- Closes the groove at each end of a robot's forearm against splash and dust (IP54).
- The groove is 6.5 mm wide, between two flat end faces of Ø75.
- Its floor is Ø71. At one end of the forearm the floor is 5.5 mm wide; at the other only 3 mm, and the rest is open over screw heads.
- The screws are tightened through the open groove. The part must therefore wait on the Ø75 tube until the seam is tight, then move into the groove, and back out for service.
- No load but its own grip and an occasional knock; some oil from machines.
- 4,000 a year.

It has to stretch over Ø75 and then grip Ø71, so it is a closed rubber ring. NBR stands the oil, and compression moulding gives the profile in one step.

The bore is Ø70.4. Passing the tube stretches it by 75 / 70.4, about 7%. On its seat it stays stretched by 0.6 mm and holds itself without glue.

Both sides rise to a ridge at Ø73, which makes the free width 7.1 mm in a 6.5 mm groove. Each ridge is pressed 0.3 mm against its end face, and that is the seal. It doesn't depend on the floor, so one ring serves both grooves.

The section is 2.6 mm thick, enough to bridge the 3.5 mm that has no floor.

The model, in build123d:

```python
"""Trim ring."""

from types import SimpleNamespace
from build123d import *

LARGE = SimpleNamespace(
    name="Large", barrel_d=118, neck_d=116, port=70, out=70.5, mouth=-60.5, blend=1.5, arch_top=-27, arch_r=45, arch_slope=35,
    rim=44.5, lip_d=None, top=81, bead_d=122.5, cap_wall=2.5, cap_edge=9, post_circle=100, posts=(45, 135, 225, 315), recess_d=11,
    rim_d=115, rim_t=3,
    # spigot and pillars of the cap, posts of the encoder board, and the seam band's foot
    cap_seat=116, pillar=28, top_post=12, low_post=17, reader_posts=(60, 180, 300), band_foot=1.5,
    # seam
    flange_t=6, seam_circle=99, seam_count=12, seam_m=4, seam_screw=14, seam_depth=10.5, key_d=8.6, twist=10,
    spigot_d=90, spigot=7, port_room_d=80, lock_m=3, lock_screw=12, lock_at=4, lock_seat=54.5, hub_d=88,
    # strain wave unit, size 25
    size=25, ratio=121, rated=133, peak=207, speed=223, gear_d=110, spline_d=85, pitch_d=64, pilot_d=68, race_d=89, brim_d=87,
    spline=-59, spline_t=10, race=-48, brim_t=3.5, shoulder=-25, gear_m=4, gear_screw=30, gear_depth=9.5, gear_circle=102, gear_count=12,
    spline_circle=77, spline_count=16, cam_m=3, cam_screw=10, cam_circle=28, cam_web=4, nose=-50,
    # motor, bearings and seal (bore, outside, width)
    stator_d=85, stator_bore=52, rotor_bore=35, stack=(-8.5, 14.5), winding=6.5, front_bearing=(35, 47, 7), rear_bearing=(30, 42, 7), tube_bearing=(17, 23, 4), seal=(35, 47, 7),
    plate_d=93, plate_t=9, sleeve_d=94, sleeve_bore=82, room_d=109, floor=-11, deck=26, shaft_bore=21, tail_flats=27, deck_circle=100, wave_w=2, preload=40,
    # slip clutch of the brake: two nested disc springs (outside, bore, thickness, free height), pressed 0.7 to 305 N, and DIN 471 circlips;
    # it slips at 220 N m at the joint, twice the shoulder's 108 N m with 5 kg at full reach, and is tested for 160 to 300 on the bench
    disc=(46.5, 30.5, 0.6, 1.5), discs=2, disc_gap=1.4, clutch_d=47, washer_t=1.5, clip_t=1.5, clip_groove=28.6, clip_back=3.5, clip_lug=5,
    # brake, encoders, boards and cable way
    pin_r=44, pin_angle=108, spokes=6, ring_d=65, pole_pairs=64, tube_d=19, tube_bore=14, board_d=108, way_r=12, lead_r=9, lead_angle=256, data_angle=285, reader_angle=285, bush_bore=12,
    ring_clip=SimpleNamespace(clip_t=1, clip_groove=16.2, clip_back=2.3, clip_lug=3.8),
    # sockets of the drive board (x, y, the way the mouth faces)
    sockets=dict(tube=(0, 31, 270), port=(22, -21, 40), tube_can=(15, 21, 235), port_can=(31, 19, 310), motor=(-28, -15, 270), brake=(-20.5, 39, 75), fused=(3, -28, 90)),
    # free lengths of the leads to them
    tails=dict(tube=32, port=32, fused=29, tube_can=24, port_can=24, motor=80, brake=22, data=18), motor_wire="AWG16 PTFE", amps=12,
    # slack turn of the harness behind the port (angle, radius, depth)
    loop=((35, 32, 18), (80, 32, 15), (130, 30, 10), (180, 28, 7), (235, 27, 10), (290, 24, 16), (335, 13, 16), (0, 2, 8)),
)
SMALL = SimpleNamespace(
    name="Small", barrel_d=77, neck_d=75, port=48, out=54.5, mouth=-45, blend=2, arch_top=-24, arch_r=49, arch_slope=45,
    rim=30, lip_d=78.6, top=60, bead_d=81, cap_wall=2, cap_edge=5, post_circle=63, posts=(60, 180, 300), recess_d=9,
    rim_d=75, rim_t=4.5,
    # spigot and pillars of the cap, and posts of the encoder board; the seam band stands on the flange's full rim
    cap_seat=76.6, pillar=27, top_post=9, low_post=16, reader_posts=(40, 220, 320), band_foot=0,
    # seam
    flange_t=5.5, seam_circle=62, seam_count=8, seam_m=3, seam_screw=12, seam_depth=8, key_d=6.8, twist=12,
    spigot_d=55, spigot=6, port_room_d=48, lock_m=2.5, lock_screw=10, lock_at=3.5, lock_seat=34.8, hub_d=53,
    # strain wave unit, size 14
    size=14, ratio=101, rated=13.5, peak=34, speed=237, gear_d=70, spline_d=50, pitch_d=36, pilot_d=38, race_d=53, brim_d=53,
    spline=-46, spline_t=6, race=-37.5, brim_t=2.5, shoulder=-22.5, gear_m=3, gear_screw=20, gear_depth=7, gear_circle=64, gear_count=8,
    spline_circle=44, spline_count=8, cam_m=2, cam_screw=8, cam_circle=16, cam_web=3, nose=-40,
    # motor, bearings and seal (bore, outside, width)
    stator_d=50, stator_bore=31, rotor_bore=22, stack=(-10.5, 2.5), winding=3.5, front_bearing=(20, 32, 7), rear_bearing=(20, 27, 4), tube_bearing=(10, 15, 4), seal=(20, 28, 4),
    plate_d=57, plate_t=7.5, sleeve_d=58, sleeve_bore=48, room_d=70, floor=-11, deck=9, shaft_bore=12, tail_flats=18, deck_circle=61, wave_w=1.2, preload=20,
    # slip clutch of the brake: one disc spring (outside, bore, thickness, free height), pressed 0.5 to 80 N, and DIN 471 circlips;
    # it slips at 33 N m at the joint, against 12 N m with 5 kg 100 mm off the flange, and is tested for 20 to 50 on the bench
    disc=(31.7, 20.4, 0.4, 1.1), discs=1, disc_gap=0.6, clutch_d=32, washer_t=0.8, clip_t=1.2, clip_groove=19, clip_back=2.6, clip_lug=4,
    # brake, encoders, boards and cable way
    pin_r=26.5, pin_angle=120, spokes=4, ring_d=34, pole_pairs=32, tube_d=11, tube_bore=8, board_d=69, way_r=9, lead_r=6, lead_angle=256, data_angle=90, reader_angle=87, bush_bore=7,
    ring_clip=SimpleNamespace(clip_t=1, clip_groove=9.6, clip_back=1.8, clip_lug=3.3),
    # sockets of the drive board (x, y, the way the mouth faces)
    sockets=dict(tube=(2, -23, 90), port=(14, -18, 50), tube_can=(11, 14, 235), port_can=(22, 16, 290), motor=(-17, -9, 270), brake=(-19.5, 18.5, 85)),
    # free lengths of the leads to them
    tails=dict(tube=26, port=26, tube_can=18, port_can=18, motor=68, brake=22, data=18), motor_wire="AWG22 PTFE", amps=2,
    # slack turn of the harness behind the port (angle, radius, depth)
    loop=((55, 18, 14), (110, 18, 11), (165, 15, 7), (220, 11, 7), (260, 4, 6)),
)
CAP_PLAY = 0.2
BAND_T = 1
BAND_GRIP = 0.6
SLIDER_T = 1
SEAL_PRESS = 0.3
PLATE_WEB = 2
REAR_T = 7
REAR_LIP = 1
WAVE_GAP = 1.5
PIN_HEAD = 2
GUIDE_H = 10
STAR_T = 2
STAR_GAP = 0.5
CLIP_PLAY = 0.1
RING_T = 4.9
RING_GAP = 1.6
BOARD_T = 1.6
for j in (LARGE, SMALL):
    j.step_d = j.neck_d - 2 * (BAND_T + SLIDER_T)
    j.front = j.shoulder + j.plate_t  # back of the front plate
    j.front_seat = j.shoulder + PLATE_WEB  # floor of its bearing's seat
    j.collar = j.front_seat + j.front_bearing[2]  # the shaft's shoulder behind that bearing
    j.rear = j.deck + REAR_T  # top of the rear plate
    j.rear_seat = j.rear - REAR_LIP - WAVE_GAP - j.rear_bearing[2]
    j.star = j.deck + GUIDE_H + PIN_HEAD + STAR_GAP
    j.washers = (j.star - j.washer_t, j.star + STAR_T)
    j.clips = (j.washers[0] - j.disc_gap - j.clip_t, j.washers[1] + j.washer_t)
    j.disc_free = j.disc[3] + (j.discs - 1) * j.disc[2]  # free height of the stack
    j.motor_ring = j.clips[1] + j.clip_t
    j.tail_d, j.tail = j.rear_bearing[0], j.motor_ring + RING_T
    j.reader = j.rear + j.low_post  # underside of the encoder board
    j.output_ring = j.reader + BOARD_T + RING_GAP
    j.board = j.rear + j.pillar  # underside of the drive board
    j.boss = j.board + BOARD_T + j.top_post  # underside of the cap's screw seats
    j.tube_from, j.tube_to = -j.out + 2.5, j.output_ring + RING_T + 0.5
    j.web = -j.out + 0.5  # seat of the output screws
    j.race_depth = j.web + j.gear_screw + 1 - j.spline - j.spline_t  # of their threads in the reducer
    j.journal, j.tube_seat = j.tube_bearing[0], j.tail - j.tube_bearing[2]  # the cable tube's turned ends, and the floor of its bearing's seat
    j.ring_groove = (j.output_ring - j.ring_clip.clip_t, j.output_ring + CLIP_PLAY)  # for the circlip under the output encoder's ring
    j.gasket_d = j.cap_seat - 2 * CAP_PLAY
    j.band = j.rim_t - j.out  # the seam band's lower edge
    j.bracket = (j.bush_bore / 2 - 0.5, j.board_d / 2 - j.way_r + 3)  # outer faces of its two tie eyes
    j.bracket_screws = (j.bracket[0] + 7.5, j.bracket[1] - 7.5)
TRIM_W = 6.5


def broken(corners):
    """A turned outline of (diameter, z) or (diameter, z, chamfer) corners, as (radius, z) points."""
    points = [Vector(c[0] / 2, c[1]) for c in corners]
    out = []
    for k, (corner, p) in enumerate(zip(corners, points)):
        sides = (points[k - 1], points[(k + 1) % len(points)])
        out += [p + (q - p).normalized() * corner[2] for q in sides] if len(corner) > 2 else [p]
    return [(round(p.X, 4), round(p.Y, 4)) for p in out]


def section(corners):
    """The half section of a turned outline, to be revolved about z."""
    with BuildSketch(Plane.XZ) as sketch:
        with BuildLine():
            Polyline(broken(corners), close=True)
        make_face()
    return sketch.sketch


def trim_ring_outline():
    """Squeezed between the two end faces, it seals the seam."""
    bore, d, bead = SMALL.step_d - BAND_GRIP, SMALL.neck_d + 0.6, SMALL.neck_d - 2
    return [(bore, 0), (bead, -SEAL_PRESS), (d, 0.3), (d, TRIM_W - 0.3), (bead, TRIM_W + SEAL_PRESS), (bore, TRIM_W)]


with BuildPart() as part:
    revolve(section(trim_ring_outline()), Axis.Z)

result = part.part
```
